This is the core board of a cabinet door hung at its left edge. Its edges get solid strips: 2 mm at sides and foot, 8 mm at the head. Datum: the finished door's lower left corner, seen from the front.

- The finished door is 511 mm square, with gaps of 3.5 to 5 mm around it.
- There are 26 mm of depth between the cabinet's face and its case.
- Two hinge cups, 35 mm wide and 11.5 deep, sit in the back, 21.5 in, at heights 58 and 453. Each has two 3.5 mm screws, 31 in, 45 apart, entering 14 mm.
- A catch's strike: two 3 mm screws, 497 in, at heights 421 and 445, entering 10.5 mm.
- A pull lies on the core's top edge: two 3.5 mm screws, 445 and 477 in, entering 22 mm.
- The pull sees up to 40 N. Humidity runs from 35 to 65%.
- 200 a year.

Over the seasons a solid oak door of this width would grow by about 5 mm, as much as its widest gap. Oak-faced plywood avoids that. Taking off the strips, the core is 507 wide and 501 high.

The cups decide the thickness. Their bores are 12.5 deep, 1 mm more than the cup, and 18 mm board leaves 5.5 behind them, so the face stays sound. The cup screws' pilots go 14.5 deep and leave 3.5. Towards the hinge edge 2 mm of core remains beside each cup, backed by the strip.

The pull's load goes down into the core through two pilots, 24 deep, in the middle of the top edge. The strike's pilots are 12 deep.

The board is sawn from sheet. Cup bores and back pilots are made in one router set-up, so that they agree; the top edge is drilled in a jig.

CAD program (OpenSCAD, mm):

```openscad
// Centre door's core. The origin is on the hinge pin, level with the finished door's foot: 8 mm right of its lower left corner and 8 mm behind its face.

$fn = 96;

BOARD = 18;
LIP = 2;
PILOT_3 = 2.1;
PILOT_3_5 = 2.5;
DOOR = 511;
// the hinge's links are drawn as one pin, so far from the heel and the back
HEEL = 8;
PIN_DEPTH = 10;
OFFSET_HINGE_IN = 58;
DOOR_FACE = PIN_DEPTH - BOARD;
DOOR_MIDDLE = DOOR / 2 - HEEL;
DOOR_EDGE = DOOR - HEEL;
DOOR_CORE = DOOR - 2 * LIP;
PULL_L = 60;
PULL_IN = 20;
PULL_T = 8;
PULL_SCREWS = 32;
// the pull lies on the core, between two lippings as thick as its tail
PULL_X = DOOR_EDGE - PULL_IN - PULL_L / 2;
CORE_TOP = DOOR - PULL_T;
CUP_D = 35;
CUP_DEPTH = 11.5;
CUP_RIM = 4;
CUP_SCREWS = 45;
CUP_SCREW_SET = 9.5;
CUP_X = CUP_RIM + CUP_D / 2 - HEEL;
CUP_SCREW_X = CUP_X + CUP_SCREW_SET;
STRIKE_SCREWS = 24;
STRIKE_X = DOOR_EDGE - 14;
CATCH_Z = DOOR - 78;

eps = 0.01;

function around(size, middle) = [middle - size / 2, middle + size / 2];

hinge_zs = [OFFSET_HINGE_IN, DOOR - OFFSET_HINGE_IN];

// a hole into the back
module back_hole(x, z, d, depth) {
    translate([x, PIN_DEPTH + eps, z])
        rotate([90, 0, 0])
            cylinder(d = d, h = depth + eps);
}

// a hole down from the core's top, in the middle of the board
module top_hole(x, d, depth) {
    translate([x, DOOR_FACE + BOARD / 2, CORE_TOP - depth])
        cylinder(d = d, h = depth + eps);
}

module cups() {
    for (z = hinge_zs)
        back_hole(CUP_X, z, CUP_D, CUP_DEPTH + 1);
}

module cup_screws() {
    for (h = hinge_zs, z = around(CUP_SCREWS, h))
        back_hole(CUP_SCREW_X, z, PILOT_3_5, 14.5);
}

module strike_screws() {
    for (z = around(STRIKE_SCREWS, CATCH_Z))
        back_hole(STRIKE_X, z, PILOT_3, 12);
}

module pull_screws() {
    for (x = around(PULL_SCREWS, PULL_X))
        top_hole(x, PILOT_3_5, 24);
}

difference() {
    translate([DOOR_MIDDLE - DOOR_CORE / 2, DOOR_FACE, LIP])
        cube([DOOR_CORE, BOARD, CORE_TOP - LIP]);
    cups();
    cup_screws();
    strike_screws();
    pull_screws();
}
```
